- Coupling peg for a model trailer, pushed in and out by pupils every lesson, without tools.
- One design serves two places. Both have a pair of cheeks, 19 mm over the outside, the near one bored 5.2 mm and the far one 4.2 mm.
- Place one: cheeks 8.4 apart, holding an eye 8 mm wide with a 5.4 mm hole that swings on the peg.
- Place two: cheeks 10.2 apart, holding a fixed bar 10 mm wide with a 5.2 mm hole.
- It must not work loose while towing, and must not catch in the middle piece on its way through.
- Sideways load with the trailer hanging: 2.2 N in place one, up to about 16 N in place two, where the peg also keeps the bar from tipping.
- 40 a year.

The two bores suggest a stepped peg: a 5 mm body through the near cheek and most of the middle piece, and a 4 mm split end for the far cheek. Its barbs measure 5.0 mm across, so they pass the 5.2 and 5.4 mm holes freely and squeeze only in the last one. There they click out behind the cheek. A fingertip pressing on the end that stands out sends the peg back.

Each prong bends up to 0.47 mm, since the corners of its 2.4 mm high barb meet the round hole first. It is about 10 mm long, but the 6 mm beyond the step are thinner and bend most. Their section is a slice of a circle, 1.4 mm thick and trimmed by the flat underneath, with I = 0.51 mm⁴ and the outer face 0.80 mm from the neutral axis; between step and root, I = 1.56 mm⁴. The strain peaks at the step, at 3 x 0.47 x 6 x 0.80 / 0.51 / (6³ / 0.51 + (10³ - 6³) / 1.56) = 1.4 %. Repeated every lesson, that asks for PETG rather than brittle PLA.

The slit is slightly too narrow for this. At the barbs the bent prongs slope by 1.5 x 0.47 x (6² / 0.51 + (10² - 6²) / 1.56) / (6³ / 0.51 + (10³ - 6³) / 1.56) = 0.085, so their ends, 2 mm further out, would each move 0.47 + 2 x 0.085 = 0.64 mm. A 1.2 mm slit leaves each only 0.6 mm: the ends meet just before the barbs' corners are through, and the peg then goes much harder, in and out. The slit must be 1.4 mm wide.

A flat along the underside lets it print lying down and solid, with the prongs bending along the layers. The barbs stand out only sideways, in the direction in which the slit closes. A 6.4 mm head stops it at the near cheek.

CAD program (CadQuery, mm):

```python
"""Bracket pin. A peg along x, head on +x. Its split end passes the bar freely and clicks out behind the far cheek; a fingertip pushes it back to uncouple."""

import math
import cadquery as cq

LEAD_IN = 0.4
BARB = 0.4  # how far each of a facing pair of catches reaches over its mate
CATCH = 0.6  # here the rounding of the head's outer edge
HOLD_RAMP = 1 / math.tan(math.radians(55))  # run per rise on the back of a catch that holds firmly, yet lets go by hand
CHEEK_W = 19
EYE_W = 8
PEG_D, PEG_HEAD_D, PEG_HEAD_H = 5, 6.4, 1.2  # the pins of the two brackets, which pull out by hand
PEG_TIP, PEG_FLAT, PEG_SLIT, PEG_PRONG, PEG_NOSE, PEG_BARB_H = 4, 0.5, 1.2, 10, 2, 2.4  # its thinner, split end
PEG_TIP_HOLE = 4.2

r, head, step = PEG_TIP / 2, CHEEK_W / 2, -EYE_W / 2
barb = PEG_TIP_HOLE / 2 + BARB
neck = -head - (barb - r) * HOLD_RAMP

peg = (
    cq.Workplane("XY")
    .moveTo(head + PEG_HEAD_H, 0)
    .lineTo(head + PEG_HEAD_H, PEG_HEAD_D / 2 - CATCH)
    .tangentArcPoint((-CATCH, CATCH))
    .lineTo(head, PEG_HEAD_D / 2)
    .lineTo(head, PEG_D / 2)
    .lineTo(step + PEG_D / 2 - r, PEG_D / 2)
    .lineTo(step, r)
    .lineTo(-head, r)
    .lineTo(neck, barb)
    .lineTo(neck - LEAD_IN, barb)
    .lineTo(neck - PEG_NOSE, r - LEAD_IN)
    .lineTo(neck - PEG_NOSE, 0)
    .close()
    .revolve(360, (0, 0, 0), (1, 0, 0))
)

# the barbs stand out sideways only
around_barbs = (
    cq.Sketch()
    .rect(2 * PEG_D, 2 * PEG_D)
    .circle(r, mode="s")
    .rect(2 * PEG_D, PEG_BARB_H, mode="s")
)
peg = peg.cut(cq.Workplane("YZ", origin=(-head, 0, 0)).placeSketch(around_barbs).extrude(-2 * PEG_NOSE))

slit = cq.Workplane("XY").center(neck, 0).slot2D(2 * PEG_PRONG, PEG_SLIT).extrude(PEG_D, both=True)
peg = peg.cut(slit)

# a flat to print on
below = cq.Workplane("XY", origin=(0, 0, PEG_FLAT - r)).rect(4 * CHEEK_W, 2 * PEG_D).extrude(-PEG_D)
result = peg.cut(below)
```
